Sixteen of these hold the wire spirals of a model snow blower's auger on its core.

- From the auger's axis: the core is a brass tube, 14 mm outside with a 0.5 mm wall, with a round 2 mm hole for each support. A 4 mm shaft runs inside it.
- The spiral is 2 mm brass wire, its centre on a radius of 22.4 mm, with a lead of 52 mm.
- The support should help to push the snow round.
- With the motor stalled, 18 N acts along the turn at a spiral. A stone can catch the wire right at one support, so all 18 N can come here.
- 225 rpm in wet snow with grit; painted with the finished auger.
- 160 a year.

At 160 a year, and soldered at both ends to brass, this is a flat blank: laser-cut from 1 mm half-hard C260 sheet, with no bends.

A tang 1.6 mm wide goes 2 mm into the core. Its diagonal with the 1 mm sheet is 1.9 mm, so it fits the round 2 mm hole, locates the arm for soldering and stays 3 mm off the shaft.

The broad side faces the direction of turning and moves snow. That puts the load across the thin way of the sheet, so the arm is widest where it bends most: 6 mm at the core, tapering to 3 mm under the wire. At the root 18 N × 15.4 mm on a section of 6 × 1 mm gives 277 MPa. Half-hard C260 yields at about 360 MPa, but soft C260 far below 277 MPa, so the solder is tin-silver, which melts low enough to leave the brass its temper. The narrow tang can't carry this bending alone: solder fillets of 1.5 mm along both broad sides widen the foot to 4 × 6 mm, where the solder sees 17 MPa.

The tip ends at 21.4 mm, right under the wire, and its 3 mm leave room for a fillet on both sides.

The model, in CadQuery:

```python
"""Auger arm."""

import cadquery as cq

CORE = (14, 0.5)
SPIRAL_R = 22.4
SPIRAL_WIRE = 2
ARM_W = (6, 3)
ARM_T = 1
TANG = (1.6, 2)


def both(points):
    """The points of one side, then their mirror images."""
    return [*points, *((-x, y) for x, y in points[::-1] if x)]


def auger_blade(root, tip):
    """Stands along z from the auger's axis, broadside to the snow: its tang in the core, its tip under a spiral."""
    r, (wide, long) = CORE[0] / 2, TANG
    return (
        cq.Workplane("XZ")
        .polyline(both([(wide / 2, r - long), (wide / 2, r), (root / 2, r), (tip / 2, SPIRAL_R - SPIRAL_WIRE / 2)]))
        .close()
        .extrude(ARM_T / 2, both=True)
    )


result = auger_blade(*ARM_W)
```
